- Job: close the lower end of a buoy's dry keel and carry three tubes, each with a water probe at its end.
- Datum: the lower face and the keel's axis.
- It enters from below into a PVC sleeve of 107.8 mm bore, and stops against a shoulder above it that narrows to 102.3 mm.
- The PVC tubes stand on a 27 mm radius at 30, 150 and 270 degrees. Each has an 18.9 mm spigot that comes up from below, and a 21.3 mm shoulder that stops on the lower face.
- The probes' tips hang about 190 mm below that face.
- Water below, electronics above. At 1 m depth the pressure is 10 kPa.
- It is never taken out again. Ten a year.

Sleeve and tubes are PVC and the joints are permanent, so the disc is PVC too and every joint can be a solvent weld, with no seal to age. It is turned, then drilled in a jig.

At 10 kPa the water pushes it up with about 91 N. That presses it against the sleeve's shoulder, so the weld has to seal more than to hold.

The thickness comes from the tubes. Long probes can be knocked sideways, and 20 mm gives each spigot a socket slightly longer than its own diameter. The disc is 107.7 mm across, 0.05 mm clear all round, close enough for solvent cement.

The three holes are 19 mm, with a 0.5 mm lead-in on the lower face, where the tubes enter. They leave 17 mm of material to the rim and 28 mm between holes.

The model, in build123d:

```python
"""Bulkhead. The probe holder's disc, welded against its shoulder in the upper sleeve."""

from math import cos, radians, sin
from build123d import *

BULKHEAD_R, BULKHEAD_T, PROBE_R, PROBES = 53.85, 20, 27, (30, 150, 270)
PROBE_HOLE = 19


def polar(r, angle, z=0):
    return (r * cos(radians(angle)), r * sin(radians(angle)), z)


def section(points, plane=Plane.XZ):
    """A closed outline. A point with a third number is reached by an arc of that radius, anticlockwise if positive."""
    with BuildSketch(plane) as sketch:
        with BuildLine():
            for a, b in zip(points, points[1:] + points[:1]):
                if len(b) == 3:
                    RadiusArc(a[:2], b[:2], -b[2])
                else:
                    Line(a[:2], b)
        make_face()
    return sketch.sketch


def ring(outside, inside):
    """The section of a turned piece from its two profiles, both listed upward."""
    return section(outside + inside[::-1])


BULKHEAD_OUT = [(BULKHEAD_R - 0.5, 0), (BULKHEAD_R, 0.5), (BULKHEAD_R, BULKHEAD_T - 0.5), (BULKHEAD_R - 0.5, BULKHEAD_T)]

with BuildPart() as disc:
    revolve(ring(BULKHEAD_OUT, [(0, 0), (0, BULKHEAD_T)]), Axis.Z)
    with Locations(*[Plane(origin=polar(PROBE_R, angle), z_dir=(0, 0, -1)) for angle in PROBES]):
        CounterSinkHole(PROBE_HOLE / 2, PROBE_HOLE / 2 + 0.5, counter_sink_angle=90)

result = disc.part
```
